We need 960,000 of these sheets a year, sixteen to a stack 8 mm tall, for a fan motor with one winding. The stack is the iron core inside a rotating four-pole ring magnet with a 39 mm bore.

It is glued on a 10.5 mm tube. Each of its four teeth carries 44 turns of 0.5 mm wire, laid by a winding needle from outside, over plastic liners up to 0.72 mm thick, which have 0.12 mm of play to the iron. Flux is about 60 µWb a pole and reverses at up to 183 Hz.

With a single winding the rotor must never come to rest where the current gives no torque, so the core has to park it off that point. The closest air gap should be 0.5 mm. The sheets must hold together as a stack before it is wound, with no extra fasteners.

At nearly a million a year this is work for a progressive die, in 0.5 mm electrical steel M400-50A.

Teeth 5 mm wide carry 60 / (5 × 8) = 1.5 T, about the useful limit. The yoke round the 10.6 mm bore is 2.7 mm wide, and each pole's flux splits into two sides of it, so it sees 1.4 T. The slots reach from radius 8 to 16.6, with corners of 1 mm, and open through 3 mm mouths for the needle.

To park the rotor, each pole shoe runs from radius 18.4 at one end to 19.0 at the other. The gap to the magnet is then 1.1 mm narrowing to 0.5 mm, and the magnet settles towards the tight side.

A peg 2.02 mm across is half-sheared 0.25 mm out of each tooth, at radius 12. It presses into the 2.00 mm pit of the next sheet, which holds the stack together.

The part in CadQuery (millimetres):

```python
"""Stator lamination. A half-sheared peg on each tooth is pressed into the pit of the next sheet."""

import math

import cadquery as cq

LAMINATION_T = 0.5
INTERLOCK_R, INTERLOCK_D, INTERLOCK_H, INTERLOCK_GRIP = 12, 2, 0.25, 0.02
POLES, STATOR_R, STATOR_BORE, YOKE_R, SHOE_R, SHOE_DROP, TOOTH_W, SLOT_MOUTH = 4, 19, 10.6, 8, 16.6, 0.6, 5, 3


def polar(r, angle):
    return r * math.cos(math.radians(angle)), r * math.sin(math.radians(angle))


def slots():
    """The stator's four winding slots."""
    teeth = (
        cq.Workplane("XY")
        .rect(2 * STATOR_R, TOOTH_W)
        .extrude(LAMINATION_T)
        .union(cq.Workplane("XY").rect(TOOTH_W, 2 * STATOR_R).extrude(LAMINATION_T))
    )
    mouths = (
        cq.Workplane("XY")
        .polarArray(SHOE_R, 45, 360, POLES)
        .rect(2 * (STATOR_R - SHOE_R) + 1, SLOT_MOUTH)
        .extrude(LAMINATION_T)
    )
    return (
        cq.Workplane("XY")
        .circle(SHOE_R)
        .circle(YOKE_R)
        .extrude(LAMINATION_T)
        .cut(teeth)
        .edges("|Z")
        .fillet(1)
        .union(mouths)
    )


def shoes():
    """The stator's rim. Each pole shoe falls away to one side, so that the rotor parks where it can start."""
    rim = cq.Workplane("XY").moveTo(*polar(STATOR_R - SHOE_DROP, -44))
    for pole in range(0, 360, 360 // POLES):
        rim = rim.threePointArc(polar(STATOR_R - SHOE_DROP / 4, pole), polar(STATOR_R, pole + 44))
        rim = rim.lineTo(*polar(STATOR_R - SHOE_DROP, pole + 46))
    return rim.close().extrude(LAMINATION_T)


bore = cq.Workplane("XY").circle(STATOR_BORE / 2).extrude(LAMINATION_T)
pits = (
    cq.Workplane("XY")
    .polarArray(INTERLOCK_R, 0, 360, POLES)
    .circle(INTERLOCK_D / 2)
    .extrude(INTERLOCK_H)
)
pegs = (
    cq.Workplane("XY", origin=(0, 0, LAMINATION_T))
    .polarArray(INTERLOCK_R, 0, 360, POLES)
    .circle((INTERLOCK_D + INTERLOCK_GRIP) / 2)
    .extrude(INTERLOCK_H)
)

lamination = shoes().cut(slots()).cut(bore).cut(pits).union(pegs)

result = lamination
```
